Three wooden legs are glued into the foot of a table's column. This part must keep them together if the glue ever lets go.

- Legs stand at −90, 30 and 150 degrees round the column's axis, their shoulders 27.5 mm from it.
- It lies against a flat ceiling, 6 mm up inside the foot, and may not show below the foot.
- Room: a round recess of 40 mm in the column, then a channel to each leg, 14 mm wide and ending round at 52 mm from the axis. Each leg's underside arches up between 32 and 52 mm from the axis, by 5.4 mm at 42 mm, which leaves the channel only 0.6 mm deep there.
- Pilot holes for 4 x 25 countersunk wood screws wait on the axis and 45 mm out in each leg. Heads are 8 mm across and 2 mm high, driven from below.
- A person leaning on the table makes one leg pull outward with about 550 N.
- Heated rooms, occasional damp floors. 300 a year, with almost no money for tooling.

The pull runs straight from leg to leg through the column's foot, so a flat three-armed star does the job. It is mild steel sheet, 2.5 mm thick, which takes the 2 mm screw heads and leaves the part well inside the 6 mm recess of the column. Under the arch of each leg the arm stands out of its channel by up to 1.9 mm and can be seen from the side, but it stays 3.5 mm above the foot's lower end.

The arms are 13 mm wide, half a millimetre clear on each side of the 14 mm channels. At a countersunk hole about 18 mm² of steel is left, so 550 N gives 31 MPa, far below the 235 MPa at which it yields. The 5 mm holes clear the 4 mm screws. The inner corners between the arms are rounded to 6 mm.

For 300 pieces a press die would never pay. The star is laser cut, countersunk from below, tumbled to take off the edges and zinc plated against damp.

The model, in FreeCAD:

```python
"""Spider, the way up it sits in the table; z = 0 is its underside, 3.5 mm above the foot's lower end."""

from math import cos, hypot, radians, sin
import FreeCAD as App
import Part
from FreeCAD import Vector

leg_turns = (-90, 30, 150)
spider_t, spider_w, spider_screw_r, spider_hole, spider_corner = 2.5, 13, 45, 5, 6  # its arms bridge the glued joints
spider_holes = [(0, 0), *((spider_screw_r * cos(radians(a)), spider_screw_r * sin(radians(a))) for a in leg_turns)]
spider_screw = (4, 25)


def spider_shape():
    r = spider_w / 2
    a, b = Vector(0, -r, 0), Vector(spider_screw_r, -r, 0)
    c, d = Vector(spider_screw_r, r, 0), Vector(0, r, 0)
    outline = Part.Wire([
        Part.LineSegment(a, b).toShape(),
        Part.Arc(b, Vector(spider_screw_r + r, 0, 0), c).toShape(),
        Part.LineSegment(c, d).toShape(),
        Part.LineSegment(d, a).toShape(),
    ])
    leg = Part.Face(outline).extrude(Vector(0, 0, spider_t))
    legs = [leg.rotated(Vector(0, 0, 0), Vector(0, 0, 1), turn) for turn in leg_turns]
    shape = legs[0].multiFuse(legs[1:]).removeSplitter()
    corners = [
        e for e in shape.Edges
        if e.BoundBox.ZLength > spider_t / 2 and hypot(e.CenterOfMass.x, e.CenterOfMass.y) < spider_w
    ]
    return shape.makeFillet(spider_corner, corners)


# the screw heads sink into the underside
spider = spider_shape()
for x, y in spider_holes:
    spider = spider.cut(Part.makeCylinder(spider_hole / 2, spider_t + 2, Vector(x, y, -1)))
    spider = spider.cut(Part.makeCone(spider_screw[0], 0, spider_screw[0], Vector(x, y, 0)))

result = spider
Part.show(result)
```
